- Holds a pipette's removable shaft and its motor on one axis inside a two-part handle. Datum: lower face, on the axis; y points back.
- Shaft: M14 × 1.5 male thread, 9 long, entering from below and seating on the lower face. It brings 50 N upwards and 250 N·mm when unscrewed. A cap on it, 11.8 across, reaches 11 up.
- A magnet 6 across moves in the bore up to 16.5.
- Motor: flange on top at height 54; nose 9 across and 26 long, pointing down; two 2.2 tapping screws at y ±12.3, 6.5 long less the 0.8 flange.
- Front shell: rib 1.3 thick, middle at height 4, bore 17.7, starting 2 in front of the axis. It should take the 50 N.
- Rear shell: a rib of the same thickness, height and bore, starting 0.5 behind the axis.
- Ejector rod: 1.5 thick, sliding up and down in front of the chassis, in its middle plane. At rest its back edge is 9 in front of the axis up to height 15, then slants away, to 14.8 at height 46.
- Both shells: screw posts at x ±9.4, height 34, their faces at y ±1, with 2.2 screws.
- Room: 11.3 either side at the rib; 15 behind the axis at the motor.
- 20,000 a year, 15 to 40 °C.

Alignment and a thread that is used often ask for a stiff, stable plastic. I mould it in PBT with 30% glass, with an unscrewing core for the thread and bore and two side splits for the outside.

A 17.6 mm collar surrounds the thread with 1.8 mm of wall, then narrows to a 12.6 mm tube. Only the top 3 mm of the bore, 9.06 mm wide, centres the motor's nose; below that it is relieved, so a long fit cannot bind.

Two flanges, 21 mm across and 1.6 mm thick, straddle the shell's rib. They overlap it by about 28 mm², so 50 N is 1.8 MPa. The ears at height 34 are 2 mm thick, to be clamped between the posts, and stop the chassis turning. Their screw slots are open outwards.

The motor's screw bosses stand clear of the tube, so a 1.6 mm web carries them down to it.

CAD program (OpenSCAD, mm):

```openscad
// Chassis.

$fn = 96;

DRAFT = 1;
RIB = 1.3;
RING_H = 8;
SADDLE_Z = 12;
MOTOR_SCREW_L = 6.5;
PILOT = 1.85;
CLEAR = 2.5;
BOSS_D = 4.4;
CHASSIS_H = 54;
COLLAR_D = 17.6;
TUBE_D = 12.6;
EAR_X = 9.4;
EAR_Z = 34;
EAR_T = 2;
THRUST_D = 21;
THRUST_T = 1.6;
NOSE_SEAT = 3;
MOTOR_HOLE = 12.3;
NOSE_D = 9;
THREAD_D = 14;
THREAD_L = 9;
eps = 0.01;

// A solid of revolution about z, from [radius, z] corners.
module turned(outline) {
    rotate_extrude() polygon(outline);
}

// A boss or core pin; a negative draft narrows it away from its base.
module post(d, length, draft = 0.5) {
    cylinder(h = length, r1 = d / 2, r2 = d / 2 + length * tan(draft));
}

// Places children at the motor's screws, pointing down.
module at_bosses() {
    for (s = [-1, 1])
        translate([0, s * MOTOR_HOLE, CHASSIS_H]) mirror([0, 0, 1]) children();
}

// Two flanges straddle the front shell's saddle, and carry the thrust of a tip.
module flanges() {
    width = THRUST_D + 1;
    depth = COLLAR_D / 2 - 0.3;
    slot_l = 14;
    translate([0, 0, SADDLE_Z - RING_H])
        difference() {
            linear_extrude(RIB + 2 * THRUST_T, center = true)
                intersection() {
                    circle(d = THRUST_D);
                    translate([-width / 2, -depth]) square([width, depth]);
                }
            // the slot widens towards the front
            rotate([90, 0, 90])
                linear_extrude(30, center = true)
                    polygon([
                        [eps, -RIB / 2],
                        [eps, RIB / 2],
                        [-slot_l, RIB / 2 + slot_l * tan(DRAFT)],
                        [-slot_l, -RIB / 2 - slot_l * tan(DRAFT)]
                    ]);
        }
}

// Webs carry the motor's bosses.
module webs() {
    translate([0, 0, CHASSIS_H])
        rotate([90, 0, 90])
            linear_extrude(1.6, center = true)
                polygon([[-MOTOR_HOLE, 0], [-MOTOR_HOLE, -7], [0, -16], [MOTOR_HOLE, -7], [MOTOR_HOLE, 0]]);
}

// Forked ears, clamped between the shells.
module ears() {
    translate([0, 0, EAR_Z])
        rotate([90, 0, 0])
            linear_extrude(EAR_T, center = true)
                difference() {
                    offset(r = 1) square([2 * EAR_X + 3, 5], center = true);
                    for (s = [-1, 1])
                        hull()
                            for (x = [EAR_X, EAR_X + 4])
                                translate([s * x, 0]) circle(d = CLEAR);
                }
}

difference() {
    union() {
        flanges();
        turned([
            [0, 0], [COLLAR_D / 2, 0], [COLLAR_D / 2, 12.5], [TUBE_D / 2, 17],
            [TUBE_D / 2, CHASSIS_H - 3], [9, CHASSIS_H - 2], [9, CHASSIS_H], [0, CHASSIS_H]
        ]);
        at_bosses() post(BOSS_D, MOTOR_SCREW_L + 1.5, -0.5);
        webs();
        ears();
    }
    // its top centres the motor's nose
    turned([
        [0, -eps], [THREAD_D / 2, -eps], [THREAD_D / 2, THREAD_L + 2.5], [NOSE_D / 2 + 0.35, 15.5],
        [NOSE_D / 2 + 0.03, CHASSIS_H - NOSE_SEAT], [NOSE_D / 2 + 0.03, CHASSIS_H + eps], [0, CHASSIS_H + eps]
    ]);
    at_bosses() translate([0, 0, -eps]) post(PILOT, MOTOR_SCREW_L + 0.2 + eps, -0.2);
}
```
